Behind the front wheel of a crawler track, a grease-driven plunger pushes two nested springs forward. A seat is wanted between plunger and springs.

1. The plunger is 40 mm across. From its front shoulder a rod continues at 28.04 mm diameter for 20 mm, then at 27 mm. The seat must stay on the rod by itself.
2. The outer spring is 100 mm outside and 60 inside, and pushes up to 30.6 kN.
3. The inner spring is 56 mm outside and 34 inside, and pushes up to 8.4 kN. It rests 8 mm further forward than the outer one.
4. With the plunger fully back, the seat's rear face lands on a cylinder 68 mm across.
5. A roof lies 52 mm above the rod's axis.
6. 400 pieces a year.

All 39 kN passes from the springs into a plunger much smaller than they are, so the seat works as a dished plate. Its flange is 98 mm across and 12 mm thick: it backs the outer spring's wire and stays 3 mm under the roof.

The outer spring's wire is centred 40 mm from the axis, 10.5 mm beyond the thick middle. That bends the flange at about 72 MPa, and the 20 mm thick middle at about 75 over the plunger's edge, comfortable for C45.

The middle rises in two steps. The first, 59 mm across and 8 high, centres the outer spring and seats the inner one. The second, 33 mm across and 10 high, centres the inner spring.

The 28 mm bore is pressed on the rod's first 20 mm. A chamfer at the rear clears the plunger's corner. It is turned from a sawn slug.

The part in FreeCAD (millimetres):

```python
"""Spring seat."""

import math
import FreeCAD as App
import Part
from FreeCAD import Vector

SPRING_D = 100
SEAT_T, SPIGOT, INNER_SPIGOT = 12, (59, 8), (33, 10)  # the inner spring stands on the outer one's spigots
ROD_D = 28


def corners(profile):
    """The points of a profile. A corner given as (r, z, c) is chamfered by c."""
    points = []
    for before, (r, z, *c), after in zip(profile[-1:] + profile[:-1], profile, profile[1:] + profile[:1]):
        for other in (before, after) if c else ():
            share = c[0] / math.dist((r, z), other[:2])
            points.append((r + (other[0] - r) * share, z + (other[1] - z) * share))
        if not c:
            points.append((r, z))
    return points


def section(profile):
    """The half section of a turned piece."""
    points = [Vector(r, 0, z) for r, z in corners(profile)]
    return Part.Face(Part.makePolygon(points + points[:1]))


SPIGOTS_L = SPIGOT[1] + INNER_SPIGOT[1]
SPIGOTS = [(SPIGOT[0] / 2, 0), (SPIGOT[0] / 2, SPIGOT[1], 1), (INNER_SPIGOT[0] / 2, SPIGOT[1]), (INNER_SPIGOT[0] / 2, SPIGOTS_L, 1)]
SPRING_SEAT = [(ROD_D / 2, 0, 0.8), (SPRING_D / 2 - 1, 0, 1), (SPRING_D / 2 - 1, SEAT_T, 1), *[(r, SEAT_T + z, *c) for r, z, *c in SPIGOTS], (ROD_D / 2, SEAT_T + SPIGOTS_L, 0.5)]

seat = section(SPRING_SEAT).revolve(Vector(0, 0, 0), Vector(0, 0, 1), 360)

result = seat
Part.show(result)
```
